- A drawer for a robot's electronics, pulled out to the rear for service. One a year.
- Datum: centreline, front end of the runners, sliding surface.
- Runners: two channels 515 long, webs at x ±169, flanges reaching in to ±151, 25.5 clear height.
- Stop screws hang at x ±165, y 500, down to 19.5 above the sliding surface.
- Rear fixing: M5 at x ±143.5, y 476.5.
- Two docking plugs: M4 at x ±11 and ±149, y 19.
- Eleven units, 2.8 kg, width×length at x/y: 160×120 at -65/380; 60×100 at 75/380; 84×100 at -107/241; 92×100 at -12/241; 48×80 at 64/241; 55×80 at 122/241; 41×94 at 0/113; 45×50 at ±50/113; 70×100 at ±114/113. Each has two M3 screws on its centreline, length + 10 apart.
- The units need cooling air from below.
- Pulled out, it must neither tip nor fall.

Pulled out 395, the drawer has only its front end left in the runners. With 4.2 kg in all, centred 234 behind its front edge, that end presses up on the upper flanges with roughly 41 N × 115 / 109 = 43 N, the lead-in taking 10 off the lever. So the side lips stand 25 high over the first 100 mm, 0.5 under the flange. Behind that they drop to 17 and pass under the stop screws, which the high part then meets.

One 3 mm sheet of 5052-H32, laser-cut with two lips bent up, does this without joints. It is 336 wide, which leaves 1 mm a side. The lips' front corners are cut back 10 by 6 as a lead-in.

Three millimetres also hold M3 and M4 threads, so no nuts are needed underneath. A window under each unit, 12 inside its edges, lets air through. A 110 × 28 slot at the rear is the grip.

CAD program (FreeCAD, mm):

```python
"""Electronics tray. y runs to the rear from a point 175 behind the runners' front end; z = 0 is the sliding surface."""

import FreeCAD as App
import Part
from FreeCAD import Vector

TUBE = 25
FRAME_FRONT = -200
FRAME_BACK = 314
DRAWER_SCREW_X = 143.5
TRAY_W, TRAY_L, TRAY_T, TRAY_LIP, TRAY_BEND, TRAY_PLAY = 336, 500, 3, 17, 4, 1
TRAY_HORN, TRAY_LEAD_IN = (100, 25), (10, 6)       # the lips' high front ends run under the runners' upper flanges, and meet the stop screws
DOCKS = {"battery": (0, 48, 0), "right": (-80, 124, 1), "left": (80, 124, 1)}      # docking connectors: x, width and drawer
DOCK_L = 36
DOCK_EAR = 14
UNITS = {      # x, y, width, length, height; all but the last stand on the electronics tray
    "Computer": (-65, 205, 160, 120, 36), "Converter 12 V": (75, 205, 60, 100, 30),
    "Safety relay": (-107, 66, 84, 100, 23), "Fuse block": (-12, 66, 92, 100, 35), "Battery guard": (64, 66, 48, 80, 30), "Amplifier": (122, 66, 55, 80, 25),
    "Shunt regulator": (0, -62, 41, 94, 35), "First contactor": (-50, -62, 45, 50, 36), "Second contactor": (50, -62, 45, 50, 36),
    "Right driver": (-114, -62, 70, 100, 35), "Left driver": (114, -62, 70, 100, 35), "Sensor distributor": (0, -135, 96, 50, 24)}
UNIT_EAR = 10
UNIT_RIM = 12
SIDES = (-1, 1)                                    # right, left
END_Y = (FRAME_FRONT + TUBE / 2, FRAME_BACK - TUBE / 2)
RUNNER_Y = FRAME_FRONT + TUBE
TRAY_FRONT = RUNNER_Y + TRAY_PLAY
TRAY_UNITS = list(UNITS)[:-1]
CLEAR = {3: 3.4, 3.5: 3.8, 4: 4.5, 5: 5.5, 6: 6.6, 8: 9, 10: 11}


def bore(places, d, depth):
    """Cylinders from z = 0 up to depth, at these x, y."""
    return [Part.makeCylinder(d / 2, depth, Vector(x, y, 0)) for x, y in places]


def block(xs, ys, zs):
    return Part.makeBox(xs[1] - xs[0], ys[1] - ys[0], zs[1] - zs[0], Vector(xs[0], ys[0], zs[0]))


def trough(x, bottom, high, radius):
    """A block from -x to x over the tray's length, with its two lower long edges rounded."""
    body = block((-x, x), (TRAY_FRONT, TRAY_FRONT + TRAY_L), (bottom, high))
    edges = [e for e in body.Edges
             if abs(e.CenterOfMass.z - bottom) < 1e-6 and abs(abs(e.CenterOfMass.x) - x) < 1e-6]
    return body.makeFillet(radius, edges)


def window(x, y, w, length):
    body = block((x - w / 2, x + w / 2), (y - length / 2, y + length / 2), (0, TRAY_T))
    upright = [e for e in body.Edges if abs(e.CenterOfMass.z - TRAY_T / 2) < 1e-6]
    return body.makeFillet(8, upright)


def dock_screws(*names):
    """x of the screws in these docking connectors' ears."""
    return [DOCKS[name][0] + side * (DOCKS[name][1] + DOCK_EAR) / 2 for name in names for side in SIDES]


def unit_screws(*names):
    return [(x, y + side * (length + UNIT_EAR) / 2) for x, y, _, length, _ in map(UNITS.get, names) for side in SIDES]


DRAWER_SCREWS = [(side * DRAWER_SCREW_X, END_Y[1]) for side in SIDES]
PLUG_Y = TRAY_FRONT + DOCK_L / 2


def drawer(docks, windows, holes, d):
    """A tray between two runners. Two screws at the rear free it; its docking plugs leave their sockets, and it comes 395 out to the rear.
    windows: x, y, width and length; the last is the grip."""
    (horn, high), (lead, drop), rear = TRAY_HORN, TRAY_LEAD_IN, TRAY_FRONT + TRAY_L
    tray = trough(TRAY_W / 2, 0, high, TRAY_BEND + TRAY_T)
    tray = tray.cut(trough(TRAY_W / 2 - TRAY_T, TRAY_T, high, TRAY_BEND))
    tray = tray.cut(block((-TRAY_W, TRAY_W), (TRAY_FRONT + horn, rear), (TRAY_LIP, high)))

    corner = Part.makePolygon([
        Vector(-TRAY_W, TRAY_FRONT, high),
        Vector(-TRAY_W, TRAY_FRONT, high - drop),
        Vector(-TRAY_W, TRAY_FRONT + lead, high),
        Vector(-TRAY_W, TRAY_FRONT, high)])
    tray = tray.cut(Part.Face(corner).extrude(Vector(2 * TRAY_W, 0, 0)))

    cutters = [window(*w) for w in windows]
    cutters += bore(DRAWER_SCREWS, CLEAR[5], TRAY_T)
    cutters += bore([(x, PLUG_Y) for x in dock_screws(*docks)], 4, TRAY_T)
    cutters += bore(holes, d, TRAY_T)
    return tray.cut(cutters)


vents = [(x, y, w - 2 * UNIT_RIM, length - 2 * UNIT_RIM) for x, y, w, length, _ in map(UNITS.get, TRAY_UNITS)]

result = drawer(["right", "left"], [*vents, (0, 300, 110, 28)], unit_screws(*TRAY_UNITS), 3)
Part.show(result)
```
